A rotary ball screw nut lifts a robot's tool shaft, and a belt turns the nut. We need its pulley: 500 a year, for dry rooms.

Heights count from the nut's lower face.
- Nut: 52 mm across, six M4 threads on 38 in the lower face, 10 deep. The 25 mm shaft passes through.
- The nut's standing ring, 72 across, starts 32 above the face.
- Screw heads of another pulley end 8.4 below the face.
- Belt: HTD 5M, 15 wide, centred 22 above the face; 42 teeth wanted.

The belt is already in place when nut and pulley come down into its loop from above, and the motor's pulley guides it sideways. Speed is 3,360 rpm, peak torque 5.5 N m.

Because the pulley is lowered into a waiting belt, it can have no lower flange; the motor's pulley guides the belt, so it has no upper one either. The teeth's lower end has a 1 mm chamfer to find the loop, and the hub below them is 60 mm across, just inside the groove bottoms.

The belt runs 22 mm above the only face with threads. The pulley is therefore a deep cup: a 52 mm bore slips 30.5 mm over the nut and centres on it, and the cup's floor is screwed to the nut's lower face. The rim ends 1.5 mm under the standing ring. The floor is 7 mm thick with the six M4 heads sunk 4.4, so nothing hangs below it and 1.4 mm stays free.

It is turned from 7075-T6, light for a part at 3,360 rpm. The grooves are milled from the open end, on a face 17 mm wide.

The part in build123d (millimetres):

```python
"""J3 nut pulley. Has no flange: it is lowered into the belt's loop, which the motor's pulley guides.

z = 0 is the lower end of the teeth, 13.5 above the nut's lower face.
"""

import math
from build123d import *

STROKE, OVERTRAVEL = 300, 3
CLEAR = {3: 3.4, 4: 4.5, 5: 5.5, 6: 6.6}
COUNTERBORE = {4: 7.6, 5: 9.5}
LEAD_IN = 0.5


def circle_of(d, count, start=0):
    """Places evenly spaced on a circle."""
    return [polar(d / 2, start + 360 * k / count) for k in range(count)]


def polar(r, angle):
    return r * math.cos(math.radians(angle)), r * math.sin(math.radians(angle))


QUILL_Z = 92
QUILL_L = 544
TOOL_END = 58
COLLAR_T = 10
BUFFER_T = 5
BUFFER_SEAT_T = 5
NOSE_Z = 238
STROKE_UP = NOSE_Z - BUFFER_T - OVERTRAVEL - (QUILL_Z + TOOL_END + COLLAR_T)
SCREW_NUT = dict(length=65, body=72, ring=(32, 66), flange_d=92, flange=(58, 66), pcd=81, m=5, race=52, head_pcd=38)
BUFFER_SEAT_Z = QUILL_Z + QUILL_L - COLLAR_T - (STROKE - STROKE_UP) - OVERTRAVEL - BUFFER_T - BUFFER_SEAT_T
SCREW_NUT_Z = BUFFER_SEAT_Z - SCREW_NUT["flange"][1]


def head_holes(nut):
    return circle_of(nut["head_pcd"], 6)


HTD_5M = dict(pitch=5, land=0.57, back=1.17, groove=(2.16, 1.56, 0.48), tooth=(2.06, 1.49, 0.43))
GROOVE_FLARE = 7
J3_BELT = dict(HTD_5M, teeth=90, small=29, large=42, width=15, z=339)
PULLEY_WEB, PULLEY_HUB_D, PULLEY_HOLE, PULLEY_SINK, PULLEY_LEAD_IN = 7, 60, 26.4, 4.4, 1
J3_FACE = 17


def pitch_r(belt, pulley):
    return belt[pulley] * belt["pitch"] / (2 * math.pi)


def tip_r(belt, pulley):
    return pitch_r(belt, pulley) - belt["land"]


J3_TEETH_Z = J3_BELT["z"] - J3_FACE / 2
DOWN = (Align.CENTER, Align.CENTER, Align.MAX)


def top(z, x=0, y=0):
    """A face that looks up."""
    return Plane((x, y, z))


def under(z, x=0, y=0):
    """A face that looks down."""
    return Plane((x, y, z), x_dir=(1, 0, 0), z_dir=(0, 0, -1))


def on(face, places=((0, 0),)):
    return [Location(face) * Pos(*place) for place in places]


def drill(face, places, d, depth):
    with Locations(*on(face, places)):
        Cylinder(d / 2, depth, align=DOWN, mode=Mode.SUBTRACT)


def counterbore(face, places, m, sink, depth):
    drill(face, places, COUNTERBORE[m], sink)
    drill(face, places, CLEAR[m], depth)


def section(corners):
    """Half a section (r, z) of a round piece."""
    with BuildSketch(Plane.XZ) as half:
        Polygon(*corners, align=None)
    return half.sketch


def eased(corners):
    """Corners (r, z) of a turned profile; a third number is a chamfer there."""
    out = []
    for before, corner, after in zip(corners[-1:] + corners[:-1], corners, corners[1:] + corners[:1]):
        if len(corner) == 2:
            out.append(corner)
            continue
        for other in (before, after):
            share = corner[2] / math.dist(corner[:2], other[:2])
            out.append(tuple(a + (b - a) * share for a, b in zip(corner[:2], other[:2])))
    return out


def groove_side(belt, pulley, inset=0):
    """Half the groove on +x, or a line inset from it: where it leaves the rim, both ends of its flank, and the centres of tip and bottom."""
    (depth, bottom, tip), r = belt["groove"], tip_r(belt, pulley)
    along, across = Vector(polar(1, GROOVE_FLARE)), Vector(polar(1, GROOVE_FLARE + 90))
    middle = Vector(r - depth + bottom, 0)
    aside = middle.dot(across) + bottom + tip
    corner = across * aside + along * math.sqrt((r - tip) ** 2 - aside ** 2)
    points = corner + corner.normalized() * (tip + inset), corner - across * (tip + inset), middle + across * (bottom - inset), corner, middle
    return [(point.X, point.Y) for point in points]


def belt_grooves(belt, pulley, z):
    """One of them looks toward -x."""
    (depth, bottom, tip), r = belt["groove"], tip_r(belt, pulley)
    rim, mouth, foot, _, _ = groove_side(belt, pulley)
    with BuildSketch() as groove:
        with BuildLine():
            Polyline((r + 1, 0), (r + 1, rim[1]), rim)
            RadiusArc(rim, mouth, tip)
            Line(mouth, foot)
            RadiusArc(foot, (r - depth, 0), -bottom)
            mirror(about=Plane.XZ)
        make_face()
    with BuildSketch(top(z)) as grooves:
        with PolarLocations(0, belt[pulley], start_angle=180):
            add(groove.sketch)
    return grooves.sketch


J3_SEAT = SCREW_NUT_Z - J3_TEETH_Z
J3_NUT_PULLEY = eased([
    (PULLEY_HOLE / 2, J3_SEAT - PULLEY_WEB), (PULLEY_HUB_D / 2, J3_SEAT - PULLEY_WEB, LEAD_IN), (PULLEY_HUB_D / 2, 0), (tip_r(J3_BELT, "large"), 0, PULLEY_LEAD_IN),
    (tip_r(J3_BELT, "large"), J3_FACE), (SCREW_NUT["race"] / 2, J3_FACE, LEAD_IN), (SCREW_NUT["race"] / 2, J3_SEAT), (PULLEY_HOLE / 2, J3_SEAT)])

with BuildPart() as pulley:
    revolve(section(J3_NUT_PULLEY))
    extrude(belt_grooves(J3_BELT, "large", 0), J3_FACE, mode=Mode.SUBTRACT)
    counterbore(under(J3_SEAT - PULLEY_WEB), head_holes(SCREW_NUT), 4, PULLEY_SINK, PULLEY_WEB)

result = pulley.part
```
